The palm is the frame of a robot's right hand, 50 a year; x runs from the hand flange to the fingertips, y toward the thumb, z out of the back. It joins a wrist cuff at x = 28 (14 mm pilot bore, four screws on a 23 mm circle, cable through the middle) and carries four finger bars, 6 mm wide, with pins at x = 128, z = 6, y = ±10.3 and ±31, splayed 1.5° and 4°, M2 threads 19 and 40 mm behind each pin, 11 mm wide actuators hung below, and up to 3 N m each. The thumb swings 90° about an axis along x at y = 20, z = −18, on a hub 16 mm across from x = 36.5 to 77, with a 3 mm pivot pin at the wrist end and a 12 × 30 mm gearmotor of 0.5 N m, 0.8 N m at peak, at the other; a 26 × 46 mm board, a back shell above z = 2 and a 38 × 20 mm grip pad also fit on, and 3 kg may press on the palm.

Tunnels, a swept thumb space and undercuts all meet in one body. At 50 a year I sinter it in PA12, which needs no mould and no split lines.

Each finger bar slides in from the front and hangs under a roof 1.8 mm thick, held by two countersunk M2 screws. These are 21 mm apart, so 3 N m pulls with 143 N. Two bulkheads carry the roofs, and the tunnels below leave 0.3 mm beside the actuators.

The side walls are 2 mm thick. Below z = −4.5 the body stays solid except for screw wells, ways for the thumb's leads and the room that thumb and actuators need, since that is where the load presses. The grip pad lies in a recess 0.5 mm deep.

On the thumb's axis a rounded swelling of 9 mm radius holds the pivot pin, whose 3 mm seat is reamed after printing, and the gearmotor. A flat in the motor's pocket takes its torque. Posts carry the board and one of the back shell's screws, the bulkheads take the other two, and a 9 mm hole brings the cable in from the cuff.

The model, in build123d:

```python
"""Right palm."""

import math
from functools import cache
from types import SimpleNamespace as Sizes
from build123d import *

CLEARANCE = {1.6: 1.8, 2: 2.3, 2.5: 2.8, 3: 3.4, 4: 4.5, 5: 5.5, 8: 9}
SUNK_HEAD = 2.24  # ISO 10642, in diameters
CORNER_ANGLES = range(45, 360, 90)


def grid(xs, ys):
    return [(x, y) for x in xs for y in ys]


CUFF_LENGTH = 28
CUFF_FLOOR = 6
HEEL_PCD, HEEL_SPIGOT, HEEL_BORE, HEEL_END = 23, 14, 9, 36
PALM_ROWS = [(CUFF_LENGTH, -22, 22, -22, 22, 12.5, 12.5), (42, -31, 31, -20, 20.5, 15, 11), (60, -38, 38, -17, 19, 15, 9.5),
             (86, -40, 41, -15, 18, 12, 8), (117, -41, 41, -13, 16, 11, 7)]
PALM_EDGE, SHELL_WALL, PALM_SPLIT, PALM_FLOOR = 3.5, 2, 2, -4.5
SHELL_SCREWS, SHELL_POST = [(44, 18), (88, 0), (109, 0)], 7.5
KNUCKLE_X, KNUCKLE_Z, KNUCKLE_WALL = 128, 6, 114.5
FINGERS = {"index": (-31, -4, "Finger tip"), "middle": (-10.3, -1.5, "Middle finger tip"), "ring": (10.3, 1.5, "Finger tip"), "little": (31, 4, "Little finger tip")}
THUMB = Sizes(name="Thumb", length=28, width=21, tip_width=20, pin=18, bend=49, force=200, peak=300, holds=400, speed=6)  # geared lower, for it opposes four fingers
LUG = 6
LUG_PLAY = 0.3
CRANK = 10
EYE = 3.4
PAD_THICK = 1.5
PAD_SINK = 0.5
PALM_PAD = (38, 20, 6)
PALM_PAD_AT = (93, 15)
TAIL_PIN = (-48, -7)
ACTUATOR_WIDTH = 11
KNUCKLE_UNDER, KNUCKLE_SEAT, KNUCKLE_TOP, KNUCKLE_STEP, KNUCKLE_SCREWS = 0.8, 4.6, 6.6, -12.5, grid((-19, -40), (0,))
BULKHEADS, BULKHEAD_ROOF = [(84, 92), (105, KNUCKLE_WALL)], 1.8
THUMB_AXIS = (-20, -18)
THUMB_ROOT = 46
THUMB_ANGLE = 42
THUMB_HUB_SPAN = (36.5, 77)
THUMB_PIVOT = 3
GEARMOTOR, GEARMOTOR_SHAFT = (12, 30), (4, 9)
HAND_BOARD_AT = (62, 1, -1)
HAND_BOARD_HOLES = [(-9, -19), (-9, 19)]
ABOVE, BELOW = (Align.CENTER, Align.CENTER, Align.MIN), (Align.CENTER, Align.CENTER, Align.MAX)


def polar(radius, angle):
    return radius * math.cos(math.radians(angle)), radius * math.sin(math.radians(angle))


def on_circle(diameter, angles):
    return [polar(diameter / 2, a) for a in angles]


def down(z, points):
    """Places of holes or screws that enter at z and go toward -Z."""
    return [Pos(x, y, z) for x, y in points]


def up(z, points):
    return [Pos(x, y, z) * Rot(180, 0, 0) for x, y in points]


def along_x(x, points, way=1):
    """Places on the face at x, given as (y, z), that go toward +X or -X."""
    return [Pos(x, y, z) * Rot(0, -90 * way, 0) for y, z in points]


def holes(places, diameter, depth):
    with Locations(*places):
        Cylinder(diameter / 2, depth, align=BELOW, mode=Mode.SUBTRACT)


def countersunk(places, screw, depth):
    holes(places, CLEARANCE[screw], depth)
    rim, neck = SUNK_HEAD * screw / 2, CLEARANCE[screw] / 2
    with Locations(*places):
        Cone(neck, rim, rim - neck, align=BELOW, mode=Mode.SUBTRACT)


def outline(points, plane=Plane.XY):
    with BuildSketch(plane) as sketch:
        Polygon(*[p[:2] for p in points], align=None)
        for x, y, radius in (p for p in points if len(p) == 3):
            fillet(sketch.vertices().sort_by_distance((x, y, 0))[0], radius)
    return sketch.sketch


def finger_frame(name, s=1):
    y, splay, _ = FINGERS[name]
    return Pos(KNUCKLE_X, s * y, KNUCKLE_Z) * Rot(0, 0, s * splay)


@cache
def palm_body(wall=0):
    sections = []
    for x, y0, y1, z0, z1, facet, drop in PALM_ROWS:
        y0, y1, z0, z1, facet, drop = y0 + wall, y1 - wall, z0 + wall, z1 - wall, facet - 0.6 * wall, drop - 0.5 * wall
        corners = [(y1, z0 + drop), (y1, z1 - drop), (y1 - facet, z1), (y0 + facet, z1), (y0, z1 - drop), (y0, z0 + drop), (y0 + facet, z0), (y1 - facet, z0)]
        sections.append(outline([(*c, PALM_EDGE - wall) for c in corners], Plane.YZ.offset(x)))
    with BuildPart() as part:
        loft(sections)
    return part.part


def block(x0, x1, y0, y1, z0, z1, mode, frame=Location()):
    with Locations(frame * Pos(x0, y0, z0)):
        Box(x1 - x0, y1 - y0, z1 - z0, align=Align.MIN, mode=mode)


@cache
def palm_room():
    with BuildPart() as part:
        add(palm_body(SHELL_WALL))
        block(HEEL_END, KNUCKLE_WALL, -50, 50, PALM_FLOOR, 30, Mode.INTERSECT)
    return part.part


def shell_outline(gap):
    """The parting of palm and back shell, from the side; a lip reaches over the knuckles."""
    lip = KNUCKLE_Z + KNUCKLE_TOP
    return outline([(HEEL_END + gap, PALM_SPLIT), (KNUCKLE_WALL - gap, PALM_SPLIT), (KNUCKLE_WALL - gap, lip), (KNUCKLE_X, lip), (KNUCKLE_X, 30), (HEEL_END + gap, 30)], Plane.XZ)


def knuckle_screws(frame, top):
    return [frame * at for at in down(top, KNUCKLE_SCREWS)]


def digit_tunnel(frame, seat):
    """A digit slides in from the front; its knuckle lies against the roof, and its actuator has room to swing."""
    tail, low, deepest = TAIL_PIN[0] - EYE - LUG_PLAY, TAIL_PIN[1] - EYE - LUG_PLAY, -CRANK - EYE - LUG_PLAY
    with BuildPart(mode=Mode.PRIVATE) as tunnel:
        extrude(outline([(tail, low), (0, deepest), (0, KNUCKLE_UNDER), (tail, KNUCKLE_UNDER)], Plane.XZ), ACTUATOR_WIDTH / 2 + LUG_PLAY, both=True)
        fillet(tunnel.edges().sort_by(SortBy.LENGTH)[-2:], 1.5)
        block(tail, 0, -LUG / 2 - 0.15, LUG / 2 + 0.15, 0, KNUCKLE_SEAT, Mode.ADD)
        if seat > KNUCKLE_SEAT:
            extrude(outline([(tail, KNUCKLE_SEAT), (0, KNUCKLE_SEAT), (0, seat), (TAIL_PIN[0] + EYE - 1, seat), (tail, KNUCKLE_SEAT + LUG_PLAY)], Plane.XZ), LUG / 2 + 0.15, both=True)
    add(frame * tunnel.part, mode=Mode.SUBTRACT)
    knuckle_notch(frame)


def knuckle_notch(frame):
    block(KNUCKLE_STEP - 1.5, 0, -LUG / 2 - LUG_PLAY, LUG / 2 + LUG_PLAY, 0, KNUCKLE_TOP + LUG_PLAY, Mode.SUBTRACT, frame)


def pad(size, play=0):
    with BuildSketch() as sketch:
        RectangleRounded(size[0] + 2 * play, size[1] + 2 * play, size[2] + play)
    return sketch.sketch


def pad_place(start, end, x, y=0):
    """A rubber pad's place on an underside that runs from start to end, given as (x, z)."""
    slope = (end[1] - start[1]) / (end[0] - start[0])
    return Pos(x, y, start[1] + slope * (x - start[0])) * Rot(0, -math.degrees(math.atan(slope)), 0) * Pos(0, 0, PAD_SINK - PAD_THICK)


def palm_pad_place(s=1):
    start, end = [(row[0], row[3]) for row in PALM_ROWS[-2:]]
    return pad_place(start, end, PALM_PAD_AT[0], s * PALM_PAD_AT[1])


def screw_seats(places, clearance, head, wall):
    """Through holes with a well for the head."""
    holes(places, clearance, wall)
    holes([at * Rot(180, 0, 0) for at in places], head, 30)


def gearmotor_screw():
    return Pos(THUMB_HUB_SPAN[1] + 27, 0, -GEARMOTOR[0] / 2 - 1) * Rot(180, 0, 0)


@cache
def make_left_palm():
    y, z = THUMB_AXIS
    (hub0, hub1), swing, clear = THUMB_HUB_SPAN, Pos(0, y, z), THUMB.width / 2 + 0.6
    with BuildPart() as part:
        add(palm_body())
        extrude(shell_outline(0), 50, both=True, mode=Mode.SUBTRACT)
        revolve(outline([(CUFF_LENGTH + 0.5, 0), (CUFF_LENGTH + 0.5, 9, 4), (112, 9, 6), (112, 0)], Plane(swing)), Axis((0, y, z), (1, 0, 0)))  # ball of the thumb
        with BuildPart(mode=Mode.SUBTRACT):  # room in which the thumb swings
            slope = 1 / math.tan(math.radians(THUMB_ANGLE))
            revolve(outline([(hub0 - 0.3, 0), (hub0 - 0.3, 40), (hub1 + 0.3 + 33 * slope, 40), (hub1 + 0.3, 7), (hub1 + 0.3, 0)], Plane(swing)), Axis((0, y, z), (1, 0, 0)))
            block(0, KNUCKLE_X, -50, clear, -50, clear, Mode.INTERSECT, swing)
        add(palm_room(), mode=Mode.SUBTRACT)
        for start, end in BULKHEADS:  # below the parting they grow out of the walls, above it they stand clear of the back shell
            for wall, z0, z1 in ((SHELL_WALL / 2, PALM_FLOOR, PALM_SPLIT - 0.3), (SHELL_WALL + 0.3, PALM_SPLIT - 0.3, KNUCKLE_Z + KNUCKLE_SEAT + BULKHEAD_ROOF)):
                with BuildPart():
                    add(palm_body(wall))
                    block(start, end, -50, 50, z0, z1, Mode.INTERSECT)
        holes(up(SHELL_POST, SHELL_SCREWS), 6, 10)
        with Locations(*down(PALM_FLOOR - 1, SHELL_SCREWS[:1])):
            Cylinder(3.4, SHELL_POST - PALM_FLOOR + 1, align=ABOVE)
        posts = [Pos(*HAND_BOARD_AT) * Pos(u, v) for u, v in HAND_BOARD_HOLES]
        with Locations(*posts):
            Cylinder(2.6, HAND_BOARD_AT[2] - PALM_FLOOR + 1, align=BELOW)
        holes(posts, 1.7, 7)
        screw_seats(up(SHELL_POST - 3, SHELL_SCREWS), 2.5, 4.8, 3)
        for name in FINGERS:
            digit_tunnel(finger_frame(name), KNUCKLE_SEAT)
            countersunk(knuckle_screws(finger_frame(name), KNUCKLE_SEAT + BULKHEAD_ROOF), 2, BULKHEAD_ROOF)
        extrude(palm_pad_place() * pad(PALM_PAD, 0.2), PAD_THICK, mode=Mode.SUBTRACT)
        with Locations(along_x(CUFF_LENGTH, [(0, 0)], -1)):
            Cylinder(HEEL_SPIGOT / 2 - 0.15, CUFF_FLOOR - 1, align=BELOW)
        holes(along_x(CUFF_LENGTH - CUFF_FLOOR, [(0, 0)]), HEEL_BORE, 20)
        holes(along_x(CUFF_LENGTH, on_circle(HEEL_PCD, CORNER_ANGLES)), 2.3, 9)
        holes(along_x(CUFF_LENGTH, [(y, z)]), THUMB_PIVOT, 10)
        holes(along_x(hub1, [(y, z)]), GEARMOTOR_SHAFT[0] + 1, 4)
        extrude(gearmotor_section(Plane(swing * Plane.YZ.offset(hub1 + 2.5).location), 0.3), 50, mode=Mode.SUBTRACT)
        screw_seats([swing * gearmotor_screw()], CLEARANCE[2], 4.4, 3)
        block(hub1 + 16, hub1 + 23, -1, 3.4, 0, 14, Mode.SUBTRACT, swing)  # ways for the thumb's two leads
        block(THUMB_ROOT - 6, THUMB_ROOT + 3, -4, 19, -4, 14, Mode.SUBTRACT, swing)
    return part.part


def gearmotor_section(plane, play=0):
    """Round, with a flat below that seats it."""
    with BuildSketch(plane) as sketch:
        Circle((GEARMOTOR[0] + play) / 2)
        with Locations((0, -GEARMOTOR[0] / 2)):
            Rectangle(GEARMOTOR[0], 2, mode=Mode.SUBTRACT)
    return sketch.sketch


left = make_left_palm()

with BuildPart() as part:
    add(left)
    mirror(about=Plane.XZ, mode=Mode.REPLACE)

result = part.part
```
